An encoder's code disc turns on its own small spindle, driven by the motor through a plastic slider. Positions are from the front face of the front bearing, positive toward the motor.

- Two bearings, 8 x 16 x 5 mm: 0 to -5 and -9 to -14. Their inner rings are 10.5 mm across. The spindle must be a light press in them, as they have only 0.013 to 0.020 mm of clearance.
- Disc hub, bore 7.98 mm, pressed on from -14 to -18.
- A turn-counting magnet, 8 mm across, is glued to the end at -18.
- Slider: +3 to +8, with two slots on one diameter from 3.5 mm radius outward. They are 4.6 mm wide, with sprung pads 3.86 mm apart at 8 to 9 mm radius.
- The motor shaft's face is at +8.5. The bore in front of the bearings is 23 mm.
- 12,000 a year.

One piece carries both the bearings and the drive, which saves a joint that could slip. It is turned from bar in 303 stainless, which doesn't rust and, being almost non-magnetic, doesn't short the magnet on its end.

The journal is ground to 8.008 mm over its whole 18 mm. That is 0.008 mm tight in the bearings, which leaves them some clearance, and 0.028 mm tight in the disc hub.

A neck of 10.4 mm touches only the front bearing's inner ring. It holds the 20 mm head 0.5 mm clear of everything that stands still.

On the head, two dogs are milled, 4 mm wide and 4.5 mm high. They spread the slider's pads by 0.07 mm a side, against backlash, and have 0.6 mm lead-ins. They end at +7, which is 1.5 mm short of the motor's shaft.

The model, in CadQuery:

```python
"""Encoder spindle. z runs along its axis toward the motor; the front face of the front bearing is at z = -154."""

import cadquery as cq

LEAD = 0.3  # lead-in chamfer
STUB_D = 10
COUPLING_R = 10
SHAFT_END = -145.5
DOG, DOG_HEIGHT, DOG_LEAD, SLIDER, COUPLING_PLAY = 4, 4.5, 0.6, 5, 0.5
SPINDLE_FACE = SHAFT_END - SLIDER - 2 * COUPLING_PLAY
SPINDLE_BEARING = (8, 16, 5)  # 688
SPINDLE_SHOULDER = -154
SPINDLE_NECK_R = 5.2
SPINDLE_END = -172


def half_section(*corners):
    """To revolve about z, from (radius, z) corners."""
    return cq.Workplane("XZ").polyline(corners).close()


def dogs(top, way):
    """Two dogs along y, with a lead-in on their flanks; they end at z = top and point that way along z."""
    flank = [(DOG / 2, top - way * DOG_HEIGHT), (DOG / 2, top - way * DOG_LEAD), (DOG / 2 - DOG_LEAD, top)]
    ring = (
        cq.Workplane("XY", origin=(0, 0, top))
        .circle(COUPLING_R)
        .circle(STUB_D / 2)
        .extrude(DOG_HEIGHT + 0.5, both=True)
    )
    return (
        cq.Workplane("XZ")
        .polyline([*flank, *[(-x, z) for x, z in flank[::-1]]])
        .close()
        .extrude(COUPLING_R + 1, both=True)
        .intersect(ring)
    )


SPINDLE_R = SPINDLE_BEARING[0] / 2 + 0.004
SPINDLE_TOP = SPINDLE_FACE + DOG_HEIGHT
SPINDLE_CONTOUR = [
    (SPINDLE_R - LEAD, SPINDLE_END),
    (SPINDLE_R, SPINDLE_END + LEAD),
    (SPINDLE_R, SPINDLE_SHOULDER),
    (SPINDLE_NECK_R, SPINDLE_SHOULDER),
    (SPINDLE_NECK_R, SPINDLE_FACE - 2),
    (COUPLING_R, SPINDLE_FACE - 2),
    (COUPLING_R, SPINDLE_FACE),
]

spindle = (
    half_section((0, SPINDLE_END), *SPINDLE_CONTOUR, (0, SPINDLE_FACE))
    .revolve(360, (0, 0, 0), (0, 1, 0))
    .union(dogs(SPINDLE_TOP, 1).rotate((0, 0, 0), (0, 0, 1), 90))
)

result = spindle
```
